Job: protect the lower end of a hand-held site device when it is dropped or dragged, and hide the joint round a removable wiring cover.

Coordinates start at the device's middle, on its axis; z is up.

- The cover is a rigid half cylinder of polycarbonate, of radius 32 mm. It runs from x 58.8 to 118.4 and ends, on both sides, at z −3.3. This part comes off with it.
- Above the cover's edge the fixed shell continues at the same radius up to the seam at z 0, where soft side rails begin. Their radius is 34.4 at x 88 and 34 at x 119.5.
- The end wall's outer face is at x 120, and a gap separates it from the cover: 0.3 mm at the cover's upper edges and, through the draft on both parts, 0.8 mm at the bottom. The gap at the cover's inner end is alike.
- Two screw wells, 7.4 mm wide at z −16.5 and slightly wider outward, open at x 104, y ±19. Two more like them open at x 71, y ±19. All four must stay reachable.
- Each device has two: 80,000 a year.

Drops call for something soft that stands proud of the rigid cover and never comes loose. I mould thermoplastic elastomer, of a grade that bonds to polycarbonate, over the cover as a second shot, so no glue or clip is needed.

The band is 2 mm thick, which brings it to radius 34, level with the side rails at the outer end and 0.4 mm below them at x 88. It runs from x 57 out to 119.5, where the body lands when it falls aslant. The outer edges at its two ends are rounded by 0.6 mm.

It reaches past the cover on all four sides. At the outer end it overhangs by at least 1.1 mm and covers the gap to the end wall; at the bottom, where the gap is widest, it still lies on the wall by 0.5 mm. On both sides it continues above the cover's edge to z −0.3, so the joint is hidden there along its whole length, and from x 88 outward the band almost meets the rails. These overhangs are free and simply lie on the fixed shell.

Openings a millimetre wider than the wells leave all four screws clear.

The inner end is set by the joint. A band that started only at x 88 would leave 29 mm of it in view on each side, from x 58.8 to 88, and all of it across the cover's inner end. From x 57 the band covers that too, and lies on the fixed shell by at least 1.2 mm there.

The part in CadQuery (millimetres):

```python
"""Cover band."""

import cadquery as cq

R = 32
DRAFT, PLAY = 0.5, 0.3
ARMOUR_R = 34
ARMOUR_END = 119.5
BAND_X = 57  # past the cover's inner end, to hide the joint there
DECK_Z = -14.5
DECK_T = 2
WELL_D = 7.4
SEAT_Z = DECK_Z - DECK_T
SHORT_SCREWS = [(71, y) for y in (-19, 19)]
LONG_SCREWS = [(104, y) for y in (-19, 19)]


def posts(points, d, z0, z1, taper=-DRAFT):
    """Round posts or core pins, d across at z0, that widen (or narrow) toward z1."""
    return (
        cq.Workplane("XY", origin=(0, 0, z0))
        .pushPoints(points)
        .circle(d / 2)
        .extrude(z1 - z0, taper=taper)
    )


band = (
    cq.Workplane("XY")
    .moveTo(BAND_X, -R)
    .lineTo(BAND_X, -ARMOUR_R + 0.6)
    .tangentArcPoint((0.6, -0.6))
    .lineTo(ARMOUR_END - 0.6, -ARMOUR_R)
    .tangentArcPoint((0.6, 0.6))
    .lineTo(ARMOUR_END, -R)
    .close()
    .revolve(180, (0, 0, 0), (1, 0, 0))
)
above = cq.Workplane("XY", origin=(0, 0, -PLAY)).box(
    300, 100, 10, centered=(True, True, False)
)
band = band.cut(above).cut(
    posts(SHORT_SCREWS + LONG_SCREWS, WELL_D + 1, SEAT_Z, -R - 3)
)

result = band
```
